Two hand valves, for pump and argon, hang under the steel deck of a vacuum reactor. This is their body. Heights are from the tubes' common axis.
- Deck: underside at 17.5 mm, hole 15.5 mm. The body is drawn up against it.
- Tubes: 6.35 mm, in one line, ending 11.8 mm either side of the valve's axis; twin ferrules, 7/16-20 nuts. One tube opens below the seat, the other above.
- Plug: its hexagonal shoulder, 8 mm across flats, stops at -1 mm under up to 0.9 kN and lifts 1.5 mm. Its rubber ring, 3 x 1.5 mm, sits 0.7 mm below the shoulder and needs a squeeze of about a fifth.
- Bonnet: M15 x 1, from above. It presses a 13.8 mm metal ring down to a stop at 11.5 mm, over a 10 x 1 mm rubber ring squeezed by a quarter.
- Leak-tight from 0.1 mbar to 0.2 bar gauge, with argon and ethanol vapour.
- 60 a year.

Both tubes lie in one line, yet one must open below the seat. Its 3.3 mm passage therefore slants down at 21° and meets the 3.5 mm hole under the seat. The other runs straight into the 10 mm room above.

The seat is a 90° cone with a mouth of 7.1 mm. The plug's shoulder lands on the flat floor round it, so metal takes the hand's force and the ring gets only its fifth. A counterbore 0.6 mm deep at the mouth gives the squeezed ring room to bulge.

Higher up, a seat 0.75 mm deep squeezes the 1 mm ring by a quarter once the bonnet's ring meets the ledge. A 19 mm boss bears on the deck round its hole.

The body is milled from 316L flat bar, which stands ethanol, and its fitting ends are turned on the same piece. That leaves no joint between tube fitting and seat to leak.

CAD program (build123d, mm):

```python
"""Valve body."""

from math import isclose, radians, tan
from build123d import *

LEAD_IN = 0.5
TUBE_SOCKET = 6.4
FIT_THREAD = 11.11
FIT_END, CONE_START, CONE_ANGLE = 7.8, 5.2, 20
VALVE_BLOCK, VALVE_TOP, VALVE_BOSS_D, VALVE_BOSS_TOP = 22, 8, 19, 9.5
VALVE_BOTTOM = -VALVE_BLOCK / 2
VALVE_REACH = 11.8
PORT_DROP = 8  # added to the heights of block, boss, thread and ledge, to give a spanner room on the tube nuts under the deck
SEAT_Z, SEAT_D, SEAT_RELIEF, ORIFICE, VALVE_ROOM_D, LEDGE_Z = -1, 7.1, 0.6, 3.5, 10, 3.5
INLET_D, INLET_DROP, INLET_ANGLE, SEAT_HOLE_END, OUTLET_END = 3.3, 1.3, 21, -7.6, 4.4
NECK_THREAD = 15
NECK_PITCH = 1
GASKET_SEAT_D = 12.6
GASKET_SEAT_DEPTH = 0.75
WELD_RING_T = 2
BONNET_Z = LEDGE_Z + WELD_RING_T
NECK_THREAD_Z = BONNET_Z - 0.5
X = Vector(1, 0, 0)
Z = Vector(0, 0, 1)
ON_FACE = (Align.CENTER, Align.CENTER, Align.MIN)
DRILL_POINT = 0.3  # height of a 118 degree point, in diameters


def outline(plane, *corners):
    """A face through corners (u, v), or (u, v, radius) for a rounded one."""
    with BuildSketch(plane) as sketch:
        Polygon(*[c[:2] for c in corners], align=None)
        for u, v, radius in [c for c in corners if len(c) == 3]:
            fillet(sketch.vertices().sort_by_distance((u, v, 0))[0], radius)
    return sketch.sketch


def half_section(*corners):
    """The (r, z) section of a turned piece."""
    return outline(Plane.XZ, *corners)


def bar(d, z0, z1, edge=0):
    """A round length along z, with both edges broken."""
    with BuildPart() as p:
        with Locations((0, 0, z0)):
            Cylinder(d / 2, z1 - z0, align=ON_FACE)
        if edge:
            chamfer(p.edges().filter_by(GeomType.CIRCLE), edge)
    return p.part


def toward(at, way, x=None):
    """The place whose z axis starts at a point and runs along a direction."""
    return Location(Plane(origin=at, z_dir=way, x_dir=x))


def drilled(at, way, d, depth, tap=0, tap_depth=0):
    """What a drill takes out, point included, and a tap after it."""
    mouth = [(tap / 2, 0), (tap / 2, tap_depth), (d / 2, tap_depth)] if tap else [(d / 2, 0)]
    with BuildPart() as p:
        revolve(half_section((0, 0), *mouth, (d / 2, depth), (0, depth + DRILL_POINT * d)), Axis.Z)
    return toward(at, way) * p.part


def bored(at, way, d, depth):
    """A hole with a flat end, or one that goes through."""
    return toward(at, way) * bar(d, 0, depth)


def rims(piece, *circles):
    """The round edges about z at each (diameter, height)."""
    return [edge for edge in piece.edges().filter_by(GeomType.CIRCLE) for d, z in circles
            if isclose(2 * edge.radius, d) and edge.arc_center == Z * z]


def fitting_end(at, way, root):
    """The threaded end of a fitting round a tube's end; root: where it leaves the body."""
    r = FIT_THREAD / 2
    with BuildPart() as p:
        revolve(half_section((0, root), (r - 0.85, root), (r - 0.85, root + 2), (r, root + 2.85), (r, FIT_END - 0.8),
                             (r - 0.8, FIT_END), (0, FIT_END)), Axis.Z)
    return toward(at, way) * p.part


def fitting_socket(at, way):
    """The tube's socket and the ferrule's cone."""
    r = TUBE_SOCKET / 2
    with BuildPart() as p:
        revolve(half_section((0, 0), (r, 0), (r, CONE_START), (r + (FIT_END - CONE_START) * tan(radians(CONE_ANGLE)), FIT_END),
                             (0, FIT_END)), Axis.Z)
    return toward(at, way) * p.part


INLET_WAY = X.rotate(Axis.Y, INLET_ANGLE)
INLET_AT, INLET_L = Vector(-VALVE_REACH, 0, -INLET_DROP) - INLET_WAY, VALVE_REACH / INLET_WAY.X + 1


def valve_blank(bottom, rise):
    """A block with a tube fitting at each end and a boss on top; rise: what is added to VALVE_TOP and VALVE_BOSS_TOP."""
    with BuildPart() as p:
        with Locations((0, 0, bottom)):
            Box(VALVE_BLOCK, VALVE_BLOCK, VALVE_TOP + rise - bottom, align=ON_FACE)
        add(bar(VALVE_BOSS_D, VALVE_TOP + rise, VALVE_BOSS_TOP + rise))
        for way in (X, -X):
            add(fitting_end(way * VALVE_REACH, way, VALVE_BLOCK / 2 - VALVE_REACH))
            add(fitting_socket(way * VALVE_REACH, way), mode=Mode.SUBTRACT)
    return p.part


rise = PORT_DROP

top = VALVE_BOSS_TOP + rise
with BuildPart() as p:
    add(valve_blank(VALVE_BOTTOM, rise))
    chamfer(rims(p, (VALVE_BOSS_D, top)), LEAD_IN)
    for d, z in ((NECK_THREAD, NECK_THREAD_Z + rise), (NECK_THREAD - NECK_PITCH, LEDGE_Z + rise),
                 (GASKET_SEAT_D, LEDGE_Z + rise - GASKET_SEAT_DEPTH), (VALVE_ROOM_D, SEAT_Z)):
        add(bar(d, z, top), mode=Mode.SUBTRACT)
    add(drilled((0, 0, SEAT_Z), -Z, ORIFICE, SEAT_Z - SEAT_HOLE_END), mode=Mode.SUBTRACT)
    revolve(half_section((0, SEAT_Z - SEAT_D / 2), (SEAT_D / 2, SEAT_Z), (0, SEAT_Z)), Axis.Z, mode=Mode.SUBTRACT)
    add(bar(SEAT_D, SEAT_Z - SEAT_RELIEF, SEAT_Z), mode=Mode.SUBTRACT)
    add(drilled(INLET_AT, INLET_WAY, INLET_D, INLET_L), mode=Mode.SUBTRACT)
    add(bored(X * VALVE_REACH, -X, ORIFICE, VALVE_REACH - OUTLET_END), mode=Mode.SUBTRACT)

result = p.part
```
